The lid of a robot's clear box carries a laptop and swings open on two butt hinges. This wall holds the hinges' fixed leaves.

Requirements, measured from the middle of the wall's bottom edge:
- It fits between two side walls 295 apart, on a clear acrylic floor, and the lid rests on it 51 up.
- The hinge leaves lie on its outer face. Their holes are at x ±103.5 and ±119.5, 40.75 up.
- The leaves are 1 mm steel, countersunk for M3 heads 6.72 across. Such a head is deeper than the leaf.
- Lid and laptop weigh 2.7 kg, and the hinges carry all of it when the lid is open.
- The contents of the box must be visible through it. One piece is needed.

A 90 degree M3 head is 1.86 mm deep and the leaf only 1 mm thick, so the head comes out behind the leaf. Against a plain hole it would wedge the wall apart before the leaf was clamped. Each 3.4 mm hole therefore has a 5.2 mm countersink on the outer face. Behind the leaf the head is still 4.7 across, so it sits free and only the leaf bears on the wall.

The wall is 5 mm clear acrylic, 295 x 51, milled because its edges are cemented to floor and side walls. Open, the lid's 26 N spreads over four bolts at under 7 N each. I use through bolts with nuts and washers rather than threads in the plastic, as the hinges are worked often. Above the countersinks 7.6 mm of wall remains.

The model, in CadQuery:

```python
"""Front wall, drawn lying on its inner face: y is up in the robot, and z points out of the box."""

import cadquery as cq

SHEET = 5
BOX_W = 305
BOX_H = 56
CLEARANCE = 37
FLOOR_TOP = CLEARANCE + SHEET
BOX_TOP = CLEARANCE + BOX_H
WALL_H = BOX_H - SHEET
INNER_W = BOX_W - 2 * SHEET
M3_CLEAR = 3.4
KNUCKLE = 3.5
HINGE_HOLE_OUT, HINGE_HOLE_PITCH = 8.5, 16
HINGE_X = 111.5
HINGE_Z = BOX_TOP - KNUCKLE / 2
HINGE_BOLT_XS = [side * HINGE_X + k * HINGE_HOLE_PITCH / 2 for side in (-1, 1) for k in (-1, 1)]
HEAD_RELIEF = 5.2  # countersink in the acrylic for the part of the head behind the leaf
FRONT_HOLES = [(x, HINGE_Z - HINGE_HOLE_OUT - FLOOR_TOP) for x in HINGE_BOLT_XS]

result = (
    cq.Workplane("XY")
    .box(INNER_W, WALL_H, SHEET, centered=(True, False, False))
    .faces(">Z")
    .workplane(origin=(0, 0, 0))
    .pushPoints(FRONT_HOLES)
    .cskHole(M3_CLEAR, HEAD_RELIEF, 90)
)
```
